The robot's battery and electronics lie in an open tub, and this seal between its flange and the deck above must keep out jets of water (IP65), also after the deck has been lifted for service; we need 300 a year. The flange measures 424 × 710 mm outside, with 25 mm corners, and 358 × 644 mm inside. From its centre, M6 screws pass at 201 mm to each side (68 mm behind and 305 mm ahead) and at 344 mm to front and rear (135 mm to each side), two 6 mm pilot pins stand on the centre line 344 mm ahead and behind, and washers 12 mm wide and 1.6 mm thick on the screws set the gap.

Eight screws up to 373 mm apart can't press a hard gasket evenly on sheet metal, so the seal is soft closed-cell foam. It is 2.4 mm thick when free, and the washers stop it at 1.6 mm, a squeeze of one third. However hard the screws are turned, the foam isn't crushed.

The ring fills the flange outside and opens to 364 × 650 mm, 3 mm back from the flange's inner edge. Between each screw hole and the opening lie 13 mm of unbroken foam, so water that creeps along a screw stays outside the seal.

The holes are 11.8 mm, and grip the 12 mm washers while the deck is off. The ring is cut in one piece, with no joint to leak. The foam is self-adhesive and stays on the deck. Laser cutting needs no die at 300 a year.

The model, in build123d:

```python
"""Deck gasket. Closed-cell foam, drawn free; it grips the washers that set its squeeze."""

from build123d import *

TUB_X = 182
TUB_Y = 325
TUB_FLANGE = 30
DECK_Z = 300
DECK_T = 3
GASKET_T = 2.4
LIMITER_HOLE = 11.8
BODY_BOLTS = [(s * x, y) for s in (1, -1) for x, y in ((201, 68), (201, -305), (135, 344), (135, -344))]
PILOTS = [(0, -344), (0, 344)]


def pad(x, y, width, length, radius):
    with BuildSketch() as shape:
        with Locations((x, y)):
            RectangleRounded(width, length, radius)
    return shape.sketch


def facing(origin, way, x_dir=None):
    """A place whose z points along way; its x is up unless way is upright."""
    return Plane(origin, x_dir=x_dir or ((1, 0, 0) if abs(way[2]) > 0.9 else (0, 0, 1)), z_dir=way).location


def up(points, z):
    return [facing((x, y, z), (0, 0, 1)) for x, y in points]


def slab(sketch, z0, z1, mode=Mode.ADD):
    extrude(sketch.moved(Pos(0, 0, z0)), z1 - z0, dir=(0, 0, 1), mode=mode)


def holes(d, depth, places=(Location(),)):
    with Locations(*places):
        Cylinder(d / 2, depth, align=(Align.CENTER, Align.CENTER, Align.MAX), mode=Mode.SUBTRACT)


with BuildPart() as gasket:
    slab(pad(0, 0, 2 * (TUB_X + TUB_FLANGE), 2 * (TUB_Y + TUB_FLANGE), 25) - pad(0, 0, 2 * TUB_X, 2 * TUB_Y, 5), DECK_Z - DECK_T - GASKET_T, DECK_Z - DECK_T)
    holes(LIMITER_HOLE, GASKET_T, up(BODY_BOLTS + PILOTS, DECK_Z - DECK_T))

result = gasket.part
```
